- Rear wall of a busbar casing 1,864 mm long. Heights count from its lower end.
- The closed section is 146 × 54 mm, and brackets grip it. The front half is a channel of 0.6 mm sheet, 144.8 mm between its sides, whose rear edges can be folded inward. Rolls must close that seam from outside; the inner one is 50 mm across and 4 mm wide.
- Eleven bar supports, 12 mm thick, drop in from the front at 112, 224, 336, 448, 560, 672, 1,050, 1,168, 1,436, 1,552 and 1,668 mm. Three outlet insulators, 36 mm high, sit at 802, 1,302 and 1,802 mm and need a little float. All must keep their heights.
- An anchor at 932 mm pulls 300 N lengthwise on two 2.9 mm screws, 54 mm either side of centre.
- Earth rivets, 3 mm, sit 27 mm left of centre, 21.5 mm below and 2.5 mm above each outlet's middle.
- IP55; at most 1.7 kg.
- Yearly need: 12,000.

Fourteen insulators need a fixed height, and screws for each would mean more holes to seal. Instead the wall has 56 dimples, four to an insulator, 54 mm either side of centre and 2 mm high. They leave 12.2 mm for a 12 mm support and 36.6 mm for an outlet insulator, which can therefore shift 0.3 mm each way.

Each long edge steps forward into a gutter 5 mm deep and ends in an upright flange. The front half folds over that flange, and the 4 mm roll runs in the gutter, so the finished seam stays inside the 146 × 54 mm section.

The sheet is galvanised steel, 0.6 mm thick: about 158 mm developed × 0.6 × 1,864 mm is 1.4 kg. At 0.8 mm it would be 1.8 kg, over the limit.

Blanks are pierced flat, with six 3.1 mm rivet holes and two 3.4 mm screw holes. One stroke of a long die then forms gutters, flanges and dimples together. Rolls alone would not raise dimples at these irregular heights.

CAD program (build123d, mm):

```python
"""Back casing."""

from math import radians, tan
from build123d import *

LENGTH = 2000  # from joint to joint
WIDTH, DEPTH = 146, 54
SLEEVE_H = 180
JOINT_Z = SLEEVE_H / 2
MID_Z = JOINT_Z + LENGTH / 2
END_BACK = 68  # from a joint's middle to the casing's end
CASING_L = LENGTH - 2 * END_BACK
FOOT_Z = MID_Z - CASING_L / 2
POLE_PITCH = 27
OUTLETS, OUTLET_PITCH, FIRST_OUTLET_Z = 3, 500, 960
OUTLET_Z = [FIRST_OUTLET_Z + k * OUTLET_PITCH for k in range(OUTLETS)]
SIDES = (-1, 1)
PLAY = 0.2
EMBOSS_ANGLE = 45  # flanks of dimples and ribs in sheet
CASING_T = 0.6
FACE_Y = DEPTH / 2
INSIDE_Y = FACE_Y - CASING_T
GUTTER_X, GUTTER_H, GUTTER_ANGLE = 66, 5, 60  # each seam stands in a gutter of the back, where the inner seaming roll runs
GUTTER_Y = FACE_Y - CASING_T / 2 - GUTTER_H
HEM_R = 1.5 * CASING_T
HEM_X, HEM_Y = WIDTH / 2 - HEM_R, FACE_Y - HEM_R
BACK_EDGE = [(HEM_X, HEM_Y), (HEM_X, GUTTER_Y), (GUTTER_X, GUTTER_Y), (GUTTER_X - GUTTER_H / tan(radians(GUTTER_ANGLE)), GUTTER_Y + GUTTER_H)]
SEAT_X, SEAT_L, SEAT_D, SEAT_H = 54, 8, 3, 2  # dimples above and below each insulator that the bars slide in
ANCHOR_X, ANCHOR_HOLE = 54, 3.4  # two screws hold the anchor
PE_X = -POLE_PITCH
RIVET_HOLE = 3.1
EARTH_RIVETS = 24
COMB_T = 12
COMB_Z = (270, 494, 606, 830, 1326, 1594, 1826)  # open to the front; no span of a bar is over 120
KEEPER_Z = (382, 718, 1208, 1710)  # the same comb, turned over
PIN_Z = -9.5
CLIP_RIVET_Z = [z + PIN_Z + s * EARTH_RIVETS / 2 for z in OUTLET_Z for s in SIDES]
CELLS_H = 36
SEATED = [(z, COMB_T) for z in COMB_Z + KEEPER_Z] + [(z, CELLS_H + 2 * PLAY) for z in OUTLET_Z]  # an outlet floats a little, to find its window
SEATS = [(s * SEAT_X, z - FOOT_Z + end * ((height + PLAY + SEAT_D) / 2 + SEAT_H)) for z, height in SEATED for s in SIDES for end in SIDES]


def front(level=0):
    """An upright plane, so far toward the front."""
    return Plane.XZ.offset(level)


def both_sides(points):
    """The right half of an outline, followed by its left half."""
    return [*points, *[(-x, y) for x, y in reversed(points)]]


def sheet_along(path, thickness, plane=Plane.XY):
    """The section of a sheet whose middle follows the path."""
    with BuildSketch(plane) as section:
        for side in (Side.LEFT, Side.RIGHT):
            with BuildLine():
                add(path.edges())
                offset(amount=thickness / 2, side=side)
            make_face()
    return section.sketch


def bent(points, thickness, radius, plane=Plane.XY):
    """The section of a sheet that is bent at each point, with that inside radius."""
    with BuildLine() as path:
        FilletPolyline(*points, radius=radius + thickness / 2)
    return sheet_along(path.line, thickness, plane)


ALONG_Z = (0, 0, 1)


def dimpled_panel(edge, start, end):
    # The back's wall between two heights; the insulators drop in between its dimples
    with BuildPart() as panel:
        extrude(bent(both_sides(edge), CASING_T, CASING_T, Plane.XY.offset(start)), end - start, ALONG_Z)
        for level, mode in ((INSIDE_Y, Mode.ADD), (FACE_Y, Mode.SUBTRACT)):
            with BuildSketch(front(-level)):
                with Locations(*SEATS):
                    SlotOverall(SEAT_L + 2 * SEAT_H, SEAT_D + 2 * SEAT_H)
            extrude(amount=SEAT_H, taper=EMBOSS_ANGLE, mode=mode)
    return panel.part


# Panel with a gutter and an upright flange along each edge
with BuildPart() as casing:
    add(dimpled_panel(BACK_EDGE, 0, CASING_L))
    with BuildSketch(front()):  # for the earth clips' rivets and the anchor's screws
        with Locations(*[(PE_X, z - FOOT_Z) for z in CLIP_RIVET_Z]):
            Circle(RIVET_HOLE / 2)
        with Locations(*[(s * ANCHOR_X, MID_Z - FOOT_Z) for s in SIDES]):
            Circle(ANCHOR_HOLE / 2)
    extrude(amount=-DEPTH, mode=Mode.SUBTRACT)

result = casing.part
```
